A controller hangs in a cabinet door and its board carries mains. Whoever opens the door must not touch the board, yet the plugs must stay accessible. Design the cover for its back; 1,000 a year.

Origin is the centre of the door's cut-out on the door's outer face, z positive to the front, in mm. The cut-out is 222 x 162 with 2 mm corners. The front frame's back face is at z = 6.5. Four of its posts, up to 8.8 across, end at z = -20 at (±100, ±69) and take 4.2 mm tapping screws. The board is 212 x 150, its back at z = -1.1. Key presses of up to 20 N bend it near (97, 25), (29, 25), (97, -36), (-61, -30) and (-28, -30).

Plugs at 5.08 pitch: nine-way at (-66, -70) and (0, -70), seven-way at (67, -70), three-way at (-72, 66). Each plug reaches 11.2 mm from its pins towards the middle, its latch side; allow 7 mm towards the near edge. Behind the door, 60 mm is free.

Mains behind a thin wall calls for flame-retardant plastic: PC-ABS V0, moulded as a tray in a plain two-plate mould that parts at the rim.

It is 220 x 160 mm at the rim, 1 mm clear of the cut-out all round, and narrows by 1° of draft. The rim stops 0.3 mm short of the front frame, so the cover seats on the four posts and not on its edge. Walls and floor are 2 mm thick, which puts the back at z = -22. Four 4.6 mm holes pass the screws.

Five slender posts rise 18.9 mm from the floor to the board's back, at the places where keys push it. They taper from 3.6 to about 3.3 mm, so 20 N puts only some 2.4 MPa on their ends.

A plain floor is too soft under the three inner posts. At (29, 25), 20 N would sink 2 mm of PC-ABS (E about 2400 MPa) by some 1 mm if its edges are taken as clamped and 2.5 mm if hinged, and the board would bend with it. So the floor has three ribs on its back, 15 mm high and 1.5 mm thick at the root, straight behind these posts: two from wall to wall at x = 29 and x = -28, between the plug windows, and one along y = -30 from the second rib to the side wall past (-61, -30). They narrow to 1.2 mm for draft and end at z = -37, well within the free 60 mm. With 30 mm of floor, such a rib has about 1450 mm⁴ and gives some 0.35 mm over its 155 mm span. The long walls, held only by the screws at the corners, add 0.1 to 0.2 mm, so a post sinks by about 0.5 mm.

Each plug has a window 20 mm high and 5 mm longer than its row of pitches, placed off-centre to leave room for the latch. The rest of the floor stays closed.

The model, in CadQuery:

```python
"""Rear cover."""

import cadquery as cq

DRAFT = 0.5
BEZEL_H = 10
BEZEL_WALL = 2.5
FACE_Z = BEZEL_H - 1
FACE_BACK = FACE_Z - BEZEL_WALL
BOARD_T = 1.6
BOARD_GAP = 6
BOARD_TOP = FACE_BACK - BOARD_GAP
BOARD_POSTS = [(97, 25), (29, 25), (97, -36), (-61, -30), (-28, -30)]  # back the board behind the keys
CASE = (220, 160, 4)
CASE_RIM = FACE_BACK - 0.3
CASE_Z = -22
CASE_SCREWS = [(x, y) for y in (69, -69) for x in (-100, 100)]
PLUG_PITCH, PLUGS = 5.08, {"J1": (-66, -70, 9), "J2": (0, -70, 9), "J3": (67, -70, 7), "J6": (-72, 66, 3)}  # middle of the pins, ways
PLUG_WINDOW = (-7.5, 12.5)  # about the pins; a plug reaches 11.2 to its latch side
CASE_WALL = 2
CASE_DRAFT = 1
RIB_T, RIB_H = 1.5, 15  # on the floor's back; thickness at the root
RIB_XS, RIB_Y = (BOARD_POSTS[1][0], BOARD_POSTS[4][0]), BOARD_POSTS[4][1]  # straight behind the three inner posts


def rounded(width, height, radius):
    """A rectangle with rounded corners."""
    return cq.Sketch().rect(width, height).vertices().fillet(radius)


rim = cq.Workplane("XY", origin=(0, 0, CASE_RIM))
floor = cq.Workplane("XY", origin=(0, 0, CASE_Z + CASE_WALL))
back = cq.Workplane("XY", origin=(0, 0, CASE_Z))

width, height, radius = CASE
case = (
    rim.placeSketch(rounded(width, height, radius))
    .extrude(CASE_Z - CASE_RIM, taper=CASE_DRAFT)
    .faces("<Z")
    .edges()
    .fillet(1)
)
cavity = rim.placeSketch(
    rounded(width - 2 * CASE_WALL, height - 2 * CASE_WALL, radius - CASE_WALL)
).extrude(CASE_Z + CASE_WALL - CASE_RIM, taper=CASE_DRAFT)
case = case.cut(cavity)

posts = (
    floor.pushPoints(BOARD_POSTS)
    .circle(3.6 / 2)
    .extrude(BOARD_TOP - BOARD_T - (CASE_Z + CASE_WALL), taper=DRAFT)
)
case = case.union(posts)

# Two ribs from wall to wall, and one from the second to the side wall
long_ribs = (
    back.pushPoints([(x, 0) for x in RIB_XS])
    .rect(RIB_T, height - 2 * CASE_WALL)
    .extrude(-RIB_H, taper=DRAFT)
)
side = CASE_WALL - width / 2
cross_rib = (
    back.pushPoints([((side + RIB_XS[1]) / 2, RIB_Y)])
    .rect(RIB_XS[1] - side, RIB_T)
    .extrude(-RIB_H, taper=DRAFT)
)
case = case.union(long_ribs).union(cross_rib)

case = case.cut(back.pushPoints(CASE_SCREWS).circle(4.6 / 2).extrude(CASE_WALL))

low, high = PLUG_WINDOW
for x, y, ways in PLUGS.values():
    window = (
        back.placeSketch(rounded(ways * PLUG_PITCH + 5, high - low, 1))
        .extrude(CASE_WALL)
        .translate((x, y + (low + high) / 2 * (1 if y < 0 else -1), 0))
    )
    case = case.cut(window)

result = case
```
